- The core of a stapler's lid: it joins hinge, blade and wooden handle.
- Datum: hinge axis; y forward, z up, in the lid's own frame.
- Hinge pin 2.5 mm, through magazine ears 13.0 mm over.
- The wooden handle fits over this part: groove 15.5 mm wide, ceiling at z 7.4, from y −3.5 to 58.5, front corners of 3.2 mm radius. Sinks in its ceiling, 4 mm wide and 1.3 mm deep, take the rivets' heads; hollows in its sides, 0.75 mm deep, take the hinge pin's heads.
- Blade strip, riveted below with 2 mm rivets at y 42, 3.1 mm either side; its blade comes down at y 55 and pushes back with 150 N.
- Leaf spring, riveted below on the centre line at y 2 and 8.
- A staple cover hangs on two trunnions, 1.2 × 0.8 mm, reaching 7.4 mm off centre. They swing about the hinge at 10.1 mm radius, from 9.2° to 15.7° above the y axis, and lie aslant.
- Two latches hang at y 50 to 52, 6.6 mm off centre, and flex outward 0.4 mm, below z −2.
- Indoors; 20,000 a year.

The handle's groove and the magazine's ears leave room for a channel of 0.8 mm sheet: 13.6 mm inside and 15.2 mm outside, with 0.15 mm a side for glue. I stamp it in DC01 steel and nickel plate it. Both pin holes, 2.6 mm, are punched at one station so that they line up.

The web lies against the groove's ceiling and runs to y 56, just past the blade. The 150 N therefore goes straight up into the wood instead of bending the arm. Its square front corners just clear the groove's radii.

Each wall carries a slot 1.55 mm wide for the trunnions. It runs a little past both ends of their swing, so it never becomes the stop. Ears reach 3.9 mm below the axis round the pin. Toward the front the wall's lower edge rises from z 0.5 to z 3, which leaves the latches free to spring.

The part in FreeCAD (millimetres):

```python
"""Arm."""

import FreeCAD as App
import Part
from FreeCAD import Vector
from math import cos, radians, sin, tan


def turned(y, z, angle):
    """A point swung up about the pin."""
    a = radians(angle)
    return y * cos(a) - z * sin(a), y * sin(a) + z * cos(a)


SHEET, SHEET_R = 0.8, 0.4  # thickness and inner bend radius
BEND = SHEET + SHEET_R
PIN_HOLE = 2.6
ARM_TILT = 12.5
MAG_TILT = 1.5
STROKE = 6.5
LIFT = ARM_TILT - MAG_TILT
END_TILT = LIFT - STROKE  # of the arm over the magazine at the end of the stroke
RIVET_HOLE = 2.1
DRIVER_RIVETS, LEAF_RIVETS = [(-3.1, 42), (3.1, 42)], [(0, 2), (0, 8)]
RIVETS = LEAF_RIVETS + DRIVER_RIVETS
ARM_X, ARM_TOP, ARM_REAR, ARM_EAR_R = 6.8, 7.4, -2.6, 3.9
ARM_FRONT, ARM_LOWS = 56, (0.5, 3)  # its walls taper, which leaves the latches room to spring
ARM_WALL = [(ARM_REAR, ARM_TOP - BEND, 0), (ARM_REAR, 3.6, 1), (-ARM_EAR_R, 2, 3.8), (-ARM_EAR_R, -ARM_EAR_R, 3.8),
            (1.8, -ARM_EAR_R, 3.8), (15, ARM_LOWS[0], 3), (32, ARM_LOWS[0], 3), (ARM_FRONT, ARM_LOWS[1], 2), (ARM_FRONT, ARM_TOP - BEND, 0)]
MAG_HALF = 3.1
HEEL_YS = (8, 11)
TRUNNION_W = 1.2
TRUNNION_PLAY = 0.35  # the trunnions lie aslant in their slots, and their corners take up 0.2 of this
TRUNNION = sum(HEEL_YS) / 2, MAG_HALF + SHEET / 2
TRUNNION_SLOT = [turned(*TRUNNION, -angle) for angle in (LIFT + 0.5, END_TILT - 1)]


def outline(corners):
    """A polygon with rounded corners."""
    points = [Vector(0, u, v) for u, v, _ in corners]
    bends = []
    for i, (point, corner) in enumerate(zip(points, corners)):
        radius = corner[2]
        if not radius:
            bends.append((point, point, point))
            continue
        back = (points[i - 1] - point).normalize()
        ahead = (points[(i + 1) % len(points)] - point).normalize()
        half = back.getAngle(ahead) / 2
        start = point + back * (radius / tan(half))
        middle = point + (back + ahead).normalize() * (radius / sin(half) - radius)
        end = point + ahead * (radius / tan(half))
        bends.append((start, middle, end))
    edges = []
    for i, (start, middle, end) in enumerate(bends):
        edges.append(Part.LineSegment(bends[i - 1][2], start).toShape())
        if corners[i][2]:
            edges.append(Part.Arc(start, middle, end).toShape())
    return Part.Face(Part.Wire(edges))


def strip(half_width, height, top, radius):
    """A bar along the arm, with its two upper edges rounded."""
    bar = Part.makeBox(2 * half_width, ARM_FRONT - ARM_REAR, height,
                       Vector(-half_width, ARM_REAR, top - height))
    upper = [e for e in bar.Edges
             if e.BoundBox.XLength < 0.001 and all(v.Z > top - 0.001 for v in e.Vertexes)]
    return bar.makeFillet(radius, upper)


# walls
wall = outline(ARM_WALL).extrude(Vector(SHEET, 0, 0))
walls = [wall.translated(Vector(x, 0, 0)) for x in (ARM_X, -ARM_X - SHEET)]

# web, with its bends
web = strip(ARM_X + SHEET, BEND + 0.1, ARM_TOP, BEND).cut(
    strip(ARM_X, SHEET_R + 0.1, ARM_TOP - SHEET, SHEET_R)
)

# pin hole and trunnion slots, through both walls
reach = ARM_X + 2 * SHEET
pin_hole = Part.makeCylinder(PIN_HOLE / 2, 2 * reach, Vector(-reach, 0, 0), Vector(1, 0, 0))

slot_w = TRUNNION_W + TRUNNION_PLAY
p0, p1 = [Vector(-reach, y, z) for y, z in TRUNNION_SLOT]
along = (p1 - p0).normalize() * (slot_w / 2)
side = Vector(1, 0, 0).cross(along)
slot_wire = Part.Wire([
    Part.Arc(p0 + side, p0 - along, p0 - side).toShape(),
    Part.LineSegment(p0 - side, p1 - side).toShape(),
    Part.Arc(p1 - side, p1 + along, p1 + side).toShape(),
    Part.LineSegment(p1 + side, p0 + side).toShape(),
])
trunnion_slot = Part.Face(slot_wire).extrude(Vector(2 * reach, 0, 0))

rivet_holes = [
    Part.makeCylinder(RIVET_HOLE / 2, 3 * SHEET, Vector(x, y, ARM_TOP - 2 * SHEET))
    for x, y in RIVETS
]

arm = web.multiFuse(walls).cut([pin_hole, trunnion_slot] + rivet_holes).removeSplitter()

result = arm
Part.show(result)
```
